Behind a robot's back panel lies a bay for electrics, and one end of it is open to two large windows in the frame's end plate, one above the other. This piece closes that end and carries one telescopic slide of a 50 kg battery tray, which rolls out by 254 mm. In x from the robot's back and z from the floor, it meets the floor sheet at z = 173 and a partition at x = 272. A 30 × 60 mm tube crosses it at x = 12 to 42, z = 640 to 700. The back panel's inner face stands at x = 12 and slants inward from z = 335 to x = 74 at z = 175. The removable hood's inside passes (18, 854), (60, 910) and (300, 936). The slide takes M6 screws at x = 105, 175 and 245, z = 255. Eighty a year.

One slide carries about half the battery, some 250 N, and rolled out by 254 mm that makes only about 64 N m. A flat 3 mm S355 sheet, laser-cut and welded to floor and partition, is enough.

The outline follows the bay. Its back edge stands 2 mm inside the panel, and 4 to 5 mm along the slant, so the panel seats on its own frame and not on this edge. The top stays below the hood, which must lift off freely. A notch 62 mm high lets the 60 mm tube pass with 1 mm above and below. In depth it ends at x = 43, 1 mm past the tube's inner face: ending at x = 42 it would have no play there, and a wall welded slightly too far back would push the tube out toward the panel.

The three slide holes are 6.6 mm, clearance for M6, because the slide itself is threaded. There is no other opening, since the piece is there to close the bay.

The model, in CadQuery:

```python
"""Bay wall. Closes the electrics' bay behind the end plate's windows, and carries one of the battery's slides.

Drawn lying flat: x runs from the robot's back, y is the height above the ground, and the sheet's middle is z = 0.
"""

import cadquery as cq


def grid(us, vs):
    return [(u, v) for u in us for v in vs]


def row(middle, pitch, count):
    return [middle + pitch * (k - (count - 1) / 2) for k in range(count)]


FLOOR_Z = 170
FLOOR_X = 78
SHEET_T = 3
PARTITION_X = 272
BACK_X = 12
BACK_RAIL = (30, 60)
BACK_RAIL_Z = 670
PANEL_Z = 335
SLIDE_AT = (165, 255)
SLIDE_HOLES = grid(row(10, 70, 3), (0,))
CLEAR = {3: 3.4, 4: 4.5, 5: 5.5, 6: 6.6, 8: 9, 10: 11, 12: 13.5}

UNDER_HOOD = [(34, 845), (70, 894)]

floor, back, rail = FLOOR_Z + SHEET_T, BACK_X + 2, BACK_X + BACK_RAIL[0] + 1  # the notch clears the tube by 1, in depth too
low, high = row(BACK_RAIL_Z, BACK_RAIL[1] + 2, 2)

result = (
    cq.Workplane("XY")
    .polyline([
        (FLOOR_X + 2, floor),
        (back, PANEL_Z + 5),
        (back, low),
        (rail, low),
        (rail, high),
        (back, high),
        *UNDER_HOOD,
        (PARTITION_X, 917),
        (PARTITION_X, floor),
    ])
    .close()
    .extrude(SHEET_T / 2, both=True)
    .faces(">Z")
    .workplane(origin=(*SLIDE_AT, 0))
    .pushPoints(SLIDE_HOLES)
    .hole(CLEAR[6])
)
```
